Please lay out the stator sheet for a five-phase stepper with a 50-tooth rotor of 15.88 mm diameter. The finished stack is 16.1 mm long and takes 46 sheets, so we need 46,000 a year.

All positions are from the rotor's axis. The frame is 28 mm square. End housings grip the stack by its corners in a 37 mm bore. Four M2.5 screws on a 23 mm square and two 2 mm dowels at (8.3, ±12.1) pass through.

Each phase has two coils in series, opposite each other, with 28 turns of 0.2 mm wire. They are wound in place by a 0.8 mm needle over a plastic slot lining 0.6 mm thick. The air gap is 0.06 mm a side.

Our press cannot punch a slot narrower than the sheet is thick. The stack must hold together while it is handled and wound.

Forty-six sheets in 16.1 mm means 0.35 mm electrical steel, and this quantity pays for a progressive die. Half-sheared pegs, four to a sheet, lock the stack. If every sheet had them, the die would lock each stack to the next as well. The sheet whose pegs would stand out of the stack's end therefore has four 1 mm holes right through instead. The program draws the pegged sheet, and this one when END_SHEET is set to True. The stack's bore is honed to 16 mm afterwards and its corners are ground to 36.99 mm from that bore, because punched edges cannot hold a 0.06 mm gap. A die cut to these finished sizes would leave nothing to hone or grind. The sheet is therefore punched with its bore at 15.9 mm and its corners at 37.09 mm, which leaves 0.05 mm a side.

Ten poles serve five phases. At even spacing, 36 degrees is exactly five rotor pitches, and every pole would line up at once. In each half, poles therefore stand a fifth of a pitch closer together. Eight slot mouths come out 1.4 mm wide and two 2.4, all passable for the needle.

Each pole has four teeth with 0.58 mm gaps, wider than the sheet. The four teeth together are about 1.7 mm wide and the pole behind them is 1.6, so neither is much tighter for the flux. The slots end at 12.6 mm radius, which leaves a 1.4 mm yoke at the flats.

The part in FreeCAD (millimetres):

```python
"""Stator lamination as punched; bore and corners are finished in the stack."""

import FreeCAD as App
import Part
from FreeCAD import Vector
from math import cos, radians, sin

FRAME = 28
BOLT_SQUARE = 23
CORNERS = [(i * BOLT_SQUARE / 2, j * BOLT_SQUARE / 2) for i, j in ((1, 1), (-1, 1), (-1, -1), (1, -1))]
TIE_HOLE = 2.7
REGISTER_D = 37
DOWEL_D = 2
DOWEL_SLIP = 0.1
STATOR_DOWELS = [(8.3, 12.1), (8.3, -12.1)]  # they reach past the rotor's teeth, and lead the stator over them
SHEET = 0.35
PEG_D, PEG_H, PEG_GRIP = 1, 0.2, 0.02
STATOR_PEGS = [(i * 12, j * 8) for i, j in ((1, 1), (-1, 1), (-1, -1), (1, -1))]
END_SHEET = False  # True draws the one sheet of each stack that has holes in place of pegs
STATOR_BORE, REGISTER_PLAY = 16, 0.01
STOCK = 0.05  # a side, for honing the stack's bore and grinding its corners
POLES, POLE_W, SHOE_R, SLOT_R, POLE_TEETH = 10, 1.6, 8.9, 12.6, 4
TEETH = 50  # 0.72 degrees a step; the slots of a 100-tooth rotor are finer than the die can punch
GAP_W, GAP_DEPTH = 0.58, 0.45  # between teeth
TOOTH_STEP, POLE_STEP = 360 / TEETH, 360 / POLES
POLE_ANGLES = [180 + (k + 0.5) * POLE_STEP - (k % 5 - 2) * TOOTH_STEP / 5 for k in range(POLES)]
SHOE_HALF = POLE_TEETH * TOOTH_STEP / 2 - 2.1
ORIGIN, AXIS = Vector(0, 0, 0), Vector(0, 0, 1)


def polar(r, angle):
    return Vector(r * cos(radians(angle)), r * sin(radians(angle)), -SHEET)


def punched(edges):
    """The sheet's thickness of a closed profile drawn on its underside."""
    return Part.Face(Part.Wire(edges)).extrude(Vector(0, 0, SHEET))


def disc(r, x=0, y=0):
    return Part.makeCylinder(r, SHEET, Vector(x, y, -SHEET))


def sector(inner, outer, half):
    """Part of a ring, about +x."""
    return punched([
        Part.Arc(polar(outer, -half), polar(outer, 0), polar(outer, half)).toShape(),
        Part.makeLine(polar(outer, half), polar(inner, half)),
        Part.Arc(polar(inner, half), polar(inner, 0), polar(inner, -half)).toShape(),
        Part.makeLine(polar(inner, -half), polar(outer, -half)),
    ])


def tooth_gap():
    """Round-ended gap on +x, open to the bore."""
    start = STATOR_BORE / 2 - GAP_DEPTH
    end = STATOR_BORE / 2 + GAP_DEPTH
    a = Vector(start, -GAP_W / 2, -SHEET)
    b = Vector(end - GAP_W / 2, -GAP_W / 2, -SHEET)
    c = Vector(end - GAP_W / 2, GAP_W / 2, -SHEET)
    d = Vector(start, GAP_W / 2, -SHEET)
    return punched([
        Part.makeLine(a, b),
        Part.Arc(b, Vector(end, 0, -SHEET), c).toShape(),
        Part.makeLine(c, d),
        Part.makeLine(d, a),
    ])


def interlock(sheet, x, y):
    """Half-sheared pegs, each of which grips in the pit of the next sheet, or in the end sheet's hole."""
    if not END_SHEET:
        sheet = sheet.fuse(Part.makeCylinder((PEG_D + PEG_GRIP) / 2, PEG_H, Vector(x, y, 0)))
    return sheet.cut(Part.makeCylinder(PEG_D / 2, SHEET if END_SHEET else PEG_H, Vector(x, y, -SHEET)))


shoe = sector(STATOR_BORE / 2 - STOCK, SHOE_R, SHOE_HALF)
for i in range(POLE_TEETH - 1):
    shoe = shoe.cut(tooth_gap().rotated(ORIGIN, AXIS, (i - 1) * TOOTH_STEP))

pole = Part.makeBox(SLOT_R - SHOE_R + 0.5, POLE_W, SHEET, Vector(SHOE_R - 0.25, -POLE_W / 2, -SHEET))
pole = pole.fuse(shoe)

lamination = Part.makeBox(FRAME, FRAME, SHEET, Vector(-FRAME / 2, -FRAME / 2, -SHEET))
lamination = lamination.common(disc((REGISTER_D - REGISTER_PLAY) / 2 + STOCK))
# the cylinder's seam is turned to lie inside a pole
lamination = lamination.cut(disc(SLOT_R).rotated(ORIGIN, AXIS, POLE_ANGLES[0]))
lamination = lamination.multiFuse([pole.rotated(ORIGIN, AXIS, a) for a in POLE_ANGLES]).removeSplitter()

for x, y in CORNERS:
    lamination = lamination.cut(disc(TIE_HOLE / 2, x, y))
for x, y in STATOR_DOWELS:
    lamination = lamination.cut(disc((DOWEL_D + DOWEL_SLIP) / 2, x, y))
for x, y in STATOR_PEGS:
    lamination = interlock(lamination, x, y)

result = lamination.removeSplitter()
Part.show(result)
```
